- Holds a steering servo, two steering levers and the front bearing of a drive shaft on a rover's chassis plate.
- Datum: front axle's middle, on top of the plate; x rearward, z up.
- Plate: M4 screws from below at (78, ±28) and (163, -30).
- Shaft: 8 mm, along x at y = 0, z = 21, in an 8 x 16 x 5 bearing carrying under 10 N. A 25 mm coupling on it ends at x = 70.5.
- Levers: undersides at z = 19, on 5 x 30 shoulder screws, whose shoulders measure 30.2 mm, with M4 threads at (68, ±42). The hubs and their end play take the top 18.6 mm of each shoulder.
- Servo: output axis at (128, -46), flange underside at z = 35, M3 screws at x = 113.35 and 162.85, y = -41 and -51. Its case is 20 mm wide, spans x = 117.9 to 158.3 and reaches down to z = 8.3. Its lead leaves rearward at z = 15.
- Load: on one lever 145 N along x at z = 45, together with 126 N along y at z = 31; on the other 252 N along y at z = 31.
- One a year.

Three mechanisms must keep their places to one another, so one piece carries them all. Its pillars, beam and bearing block would mean a lot of milling; sintered PA12 builds them in one go, and at one a year a mould is out of the question.

A 14 mm high beam ties both lever pedestals together. The pedestals are 14 mm across and rise to z = 18.7, which leaves 0.3 mm under each lever. Only 4.7 mm stands free above the beam. There the worse lever gives √((145 x 31)² + (126 x 17)²) = 5,000 N mm, which on a section modulus of 265 mm³ is 19 MPa.

Each shoulder runs on down a reamed 5.03 mm bore, 11.6 mm long, so the nylon takes the side load and not the thread. That thread is a brass insert sunk from below. The other screws also get inserts.

The servo stands on two pillars above a 3 mm floor, with a window for its lead. The bearing's seat is bored after printing.

The model, in CadQuery:

```python
"""Steering mount."""

import cadquery as cq

TYRE_R = 89
CHASSIS_Z = 77
DIFF_Z = 98
PIVOT_BORE = 5.03
INSERT_L = 6
KINGPIN_Y, ARM_Y = 125, 85
ARM_DROP = DIFF_Z - TYRE_R
SIDE_PLAY = 0.3
SHOULDER_OVER = 0.2
STEER_ARM = 27
STEER_OUT = 2
STEER_BOSS = 6
LINK_BALL = 4
CRANK_X = 68
CRANK_ARM = 30
CRANK_SIDE = 26
CRANK_BOSS = 8
CRANK_HUB = 18
CRANK_PIVOT_L = 30
SERVO_X = 128
SERVO_Z = 112
HORN = 22
PILLOW_X, PILLOW_T, PILLOW_SEAT = 74, 8, 15.94  # the centre shaft's front bearing, 688
SERVO_HOLES = [(x, y) for x in (-14.65, 34.85) for y in (-5, 5)]  # standard servo, 49.5 x 10
STEERING_SCREWS = [(78, -28), (78, 28), (163, -30)]


def both_sides(half):
    """The corners of a shape that is symmetric about its first axis."""
    return [*half, *[(x, -y) for x, y in reversed(half)]]


TIE_OUT = cq.Vector(STEER_ARM, KINGPIN_Y + STEER_OUT, TYRE_R + STEER_BOSS + LINK_BALL)
TIE_IN = cq.Vector(CRANK_X - CRANK_ARM, TIE_OUT.y - ARM_Y, TIE_OUT.z + ARM_DROP)  # a tie rod swings as the wishbones do, so a bump doesn't steer
CRANK_Y, CRANK_Z = TIE_IN.y, TIE_IN.z - LINK_BALL - CRANK_BOSS
PEDESTAL = CRANK_Z - SIDE_PLAY - CHASSIS_Z
PIVOT_SEAT = PEDESTAL + CRANK_HUB + 2 * SIDE_PLAY - CRANK_PIVOT_L - SHOULDER_OVER - INSERT_L
SERVO_Y, SERVO_LEAD = HORN - CRANK_Y - CRANK_SIDE, SERVO_Z - 20
CRANKS = [(CRANK_X, -CRANK_Y), (CRANK_X, CRANK_Y)]

beam, shaft = STEERING_SCREWS[0][0], DIFF_Z - CHASSIS_Z

plate = (
    cq.Workplane("XY")
    .polyline([(beam, -14), (SERVO_X + 41, -23), (SERVO_X + 41, SERVO_Y - 10), (SERVO_X - 20, SERVO_Y - 10), (beam, -CRANK_Y)])
    .close()
    .extrude(3)
    .edges("|Z").edges(">X").edges(">Y")
    .fillet(5)
)
crossbeam = (
    cq.Workplane("XY")
    .polyline(both_sides([(beam - 5, 24), (CRANK_X - 5, CRANK_Y - 4), (CRANK_X + 2, CRANK_Y + 6), (beam + 6, CRANK_Y - 2)]))
    .close()
    .extrude(14)
    .edges("|Z").edges(">X")
    .fillet(5)
)
pedestals = cq.Workplane("XY").pushPoints(CRANKS).circle(7).extrude(PEDESTAL)
pillow = (
    cq.Workplane("YZ", origin=(PILLOW_X, 0, (shaft + 12) / 2))
    .rect(24, shaft + 12)
    .extrude(PILLOW_T)
    .edges("|X").edges(">Z")
    .fillet(11)
)
pillow_front = cq.Workplane("YZ", origin=(PILLOW_X, 0, (8 + shaft) / 2)).rect(24, shaft - 8).extrude(-2)
servo_posts = (
    cq.Workplane("XY")
    .pushPoints([(SERVO_X - 15, SERVO_Y), (SERVO_X + 35.2, SERVO_Y)])
    .rect(9, 19)
    .extrude(SERVO_Z - CHASSIS_Z)
    .edges("|Z")
    .fillet(1)
)
screw_boss = cq.Workplane("XY").pushPoints([STEERING_SCREWS[2]]).circle(5).extrude(13)
# the servo's lead
lead = (
    cq.Workplane("YZ", origin=(SERVO_X + 30, SERVO_Y, SERVO_LEAD - CHASSIS_Z))
    .rect(10, 10)
    .extrude(10)
    .edges("|X")
    .fillet(2)
)
# the bearing's seat with its lead-in, and the shaft's way through
seat_r = PILLOW_SEAT / 2
bearing = (
    cq.Workplane("XY", origin=(PILLOW_X, 0, shaft))
    .polyline([(0, 0), (0, seat_r + 0.4), (0.4, seat_r), (5, seat_r), (5, 6.75), (PILLOW_T + 2, 6.75), (PILLOW_T + 2, 0)])
    .close()
    .revolve(360, (0, 0), (1, 0))
)

mount = (
    plate.union(crossbeam)
    .union(pedestals)
    .union(pillow)
    .cut(pillow_front)
    .union(servo_posts)
    .union(screw_boss)
    .cut(lead)
    .cut(bearing)
)

base = cq.Workplane("XY")
pivot_seat = cq.Workplane("XY", origin=(0, 0, PIVOT_SEAT))
servo_top = cq.Workplane("XY", origin=(SERVO_X, SERVO_Y, SERVO_Z - CHASSIS_Z))

# For heat-set inserts, with room for the screw's tip behind.
for over, depth in ((1, INSERT_L), (0.2, 10)):
    mount = (
        mount.copyWorkplane(base).pushPoints(STEERING_SCREWS).circle((4 + over) / 2).cutBlind(depth)
        .copyWorkplane(pivot_seat).pushPoints(CRANKS).circle((4 + over) / 2).cutBlind(depth)
        .copyWorkplane(servo_top).pushPoints(SERVO_HOLES).hole(3 + over, depth)
    )

pivot_bore = cq.Workplane("XY", origin=(0, 0, PIVOT_SEAT + INSERT_L))
mount = (
    mount.copyWorkplane(base).pushPoints(CRANKS).circle(3.5).cutBlind(PIVOT_SEAT)
    .copyWorkplane(pivot_bore).pushPoints(CRANKS).circle(PIVOT_BORE / 2).cutBlind(PEDESTAL)
)

result = mount
```
